A desk robot's hull is glued shut, but its supply lead wears out. This cover closes the opening in the belly through which a technician reaches the lead. Heights are from the desk.

- Opening: 80 × 60 mm with 4 mm corners. Its short ends bulge outward by about 0.5 mm at the centre line.
- A rebate 3 mm wide runs round it. Its ledge faces down at 3.8 mm on the centre line and falls 0.6° to each side.
- The belly's underside is 2.1 mm up on the centre line.
- Two posts inside, 24 mm to each side of the opening's middle, end 7 mm up. They have 2.1 mm pilot holes for 2.6 mm thread-forming screws.
- Nothing may touch the desk, screw heads included.
- A palm under the belly may press up with the loaded robot's weight, 22 N.
- 1,000 a year.

The palm's 22 N should go into the hull's ledge and the posts, not into the screws, so the cover has a flange that lies in the rebate, with 0.3 mm of play all round. The flange's upper face falls to the sides as the ledge does. Inside it, a 2.5 mm thick panel fills the opening, and its upper edge is chamfered 0.4 mm to lead it in.

The posts end well above the panel. Two round cups therefore rise to meet them at 7 mm, so tightening the screws doesn't bend the cover. Each cup is open below and 2.5 mm deep. A 2.6 mm screw's head is about 2.2 mm high, so it stays inside and clear of the desk. About 2.4 mm of plastic remains over the head.

Injection-moulded ABS suits 1,000 a year and matches a white hull. The cups and screw holes all point up and down, so the mould forms them without slides.

CAD program (CadQuery, mm):

```python
"""Hatch. Behind it a driver reaches the lead's clip, and fingers the lead: a worn one is changed without opening the hull."""

import math
import cadquery as cq

BASE_WALL = 3
PAD_H = 3.5
PADS = ((-67, 38), (25, 102), (148, 75))
KEEL_RISE = 0.8  # degrees by which the flat belly rises to each side, as draft
HATCH_X, HATCH_SIZE, HATCH_LAP, HATCH_T, HATCH_SEAT, HATCH_CUP = 18, (80, 60), 3, 2.5, 3.8, 7  # the opening in the belly; z of its ledge and of the screws' cups
HATCH_POSTS = [(HATCH_X, y) for y in (-24, 24)]
WALL = 2
SCREW = 2.6
WELL_D = 5.6
PLAY = 0.3
DRAFT = 0.75
KEEL_Z = PAD_H - PADS[1][1] * math.tan(math.radians(KEEL_RISE))


def tan(degrees):
    return math.tan(math.radians(degrees))


def boss(at, way, d, length, draft=DRAFT):
    """A round post that is d across at its start and widens by its draft."""
    return cq.Workplane(obj=cq.Solid.makeCone(d / 2, d / 2 + length * tan(draft), length, cq.Vector(*at), cq.Vector(*way)))


def hatch_form(grow, z, height):
    """The hatch's outline, widest at the centre seam."""
    a, b = (size / 2 + grow for size in HATCH_SIZE)
    tip = a + b * tan(1)
    plan = (
        cq.Sketch()
        .polygon([(-a, -b), (a, -b), (tip, 0), (a, b), (-a, b), (-tip, 0), (-a, -b)])
        .vertices("<Y or >Y")
        .fillet(4 + grow)
        .reset()
    )
    return cq.Workplane("XY", origin=(HATCH_X, 0, z)).placeSketch(plan).extrude(height)


def hatch_lap(grow, z):
    """The rebate round the opening, or the flange that lies in it; the ledge falls to each side, as draft."""
    w = HATCH_SIZE[0]
    eaves = HATCH_SEAT - w * tan(0.6)
    under_ledge = (
        cq.Workplane("YZ")
        .polyline([(-w, 0), (w, 0), (w, eaves), (0, HATCH_SEAT), (-w, eaves)])
        .close()
        .extrude(w, both=True)
    )
    return hatch_form(HATCH_LAP + grow, z, 2 * BASE_WALL).intersect(under_ledge)


hatch = (
    hatch_lap(-PLAY, KEEL_Z)
    .union(hatch_form(-PLAY, KEEL_Z, HATCH_T))
    .faces(">Z")
    .edges()
    .chamfer(0.4)
)
for x, y in HATCH_POSTS:
    hatch = hatch.union(boss((x, y, HATCH_CUP), (0, 0, -1), WELL_D + 2 * WALL, HATCH_CUP - KEEL_Z - 1))
for x, y in HATCH_POSTS:
    hatch = hatch.cut(boss((x, y, KEEL_Z + HATCH_T), (0, 0, -1), WELL_D, HATCH_CUP))
hatch = hatch.cut(
    cq.Workplane("XY", origin=(0, 0, KEEL_Z))
    .pushPoints(HATCH_POSTS)
    .circle((SCREW + 0.3) / 2)
    .extrude(HATCH_CUP)
)

result = hatch
```
